- Two rings, one at each end of a transformer's outer primary, keep its turns away from the former's flanges, round which current could creep to the 24 V winding.
- The flanges are 37.9 mm apart.
- Inside: a film sleeve, 35.8 x 50.9 mm with 3.6 mm corners. Outside: a 0.4 mm film barrier, which needs support 3.9 mm further out at the sides.
- The winding between the rings has 78 turns a layer, 0.33 mm over enamel.
- Beyond the barrier the 24 V winding stops 5.2 mm short of the flange. Total creepage must be at least 10 mm.
- Four sleeved leads leave through the upper ring at the back, 0, 7.5, 14.3 and 15.4 mm from the centre line.
- The finished coil is soaked in varnish.
- 40,000 a year.

Two limits set the width. Creepage needs at least 10 - 0.4 - 5.2 = 4.4 mm. The winding takes 78 x 0.33 = 25.7 mm, which leaves at most 6.1 mm at each end. I take 5.6 mm: creepage becomes 11.2 mm and the winding keeps about 1 mm for uneven turns.

The ring is polyester fleece tape, wound on the same spindle as the wire and built up with it to 3.9 mm at the sides. The barrier then lies on a level surface instead of sagging over the winding's edge. Fleece soaks up varnish, which seals the creepage path; a plain film would leave gaps between its layers.

At the back the tape closes round the sleeved leads, leaving passages of 0.8 mm radius. Both rings are drawn alike, though no lead passes through the lower one.

CAD program (build123d, mm):

```python
"""Outer margin."""

from build123d import *

TUBE_W, TUBE_D, TUBE_R = 31.4, 46.2, 1.2
BOBBIN_H = 41.5
FLANGE_T = 1.8
POLES, PITCH = 7, 7.5
PRIMARY_X = [(i - POLES // 2) * PITCH for i in range(POLES)]
BULGE = 1.1  # turns lie tight at the corners, where each build is 4% less, and belly out between them
LEAD_ROOM = 0.8  # more build behind the core, where the primaries' taped leads cross their layers
SECTION_T = 0.1
OVER_INNER = 2.1  # six layers of 103 turns
OVER_SECTION = OVER_INNER + SECTION_T
OVER_OUTER = OVER_SECTION + 3.9  # eleven layers of 78 turns
OUTER_MARGIN = 5.6
PRIMARY_NOTCH = 0.8
COIL_H = BOBBIN_H - 2 * FLANGE_T
OUTER_LEADS = [(PRIMARY_X[3], 2.65), (PRIMARY_X[4], 2.8), (PRIMARY_X[5] - 0.7, 4.9), (PRIMARY_X[5] + 0.4, 5.6)]  # layers 1, 2, 8, 11


def coil_back(build):
    return TUBE_D / 2 + build + LEAD_ROOM * min(build / OVER_OUTER, 1)


def coil_front(build):
    return -TUBE_D / 2 - build


def coil_outline(build, mode=Mode.ADD):
    back, front = coil_back(build), coil_front(build)
    with Locations((0, (back + front) / 2)):
        RectangleRounded(TUBE_W + 2 * build, back - front, TUBE_R + BULGE * build, mode=mode)


def coil_layer(inside, outside, height):
    with BuildPart(mode=Mode.PRIVATE) as layer:
        with BuildSketch():
            coil_outline(outside)
            coil_outline(inside, Mode.SUBTRACT)
        extrude(amount=height)
    return layer.part


tape = coil_layer(OVER_SECTION, OVER_OUTER, OUTER_MARGIN)
leads = OUTER_LEADS
face = coil_back
notch = PRIMARY_NOTCH

with BuildPart() as ring:
    add(tape)
    with BuildSketch(), Locations([(x, face(build)) for x, build in leads]):
        Circle(notch)
    extrude(amount=COIL_H, mode=Mode.SUBTRACT)

result = ring.part
```
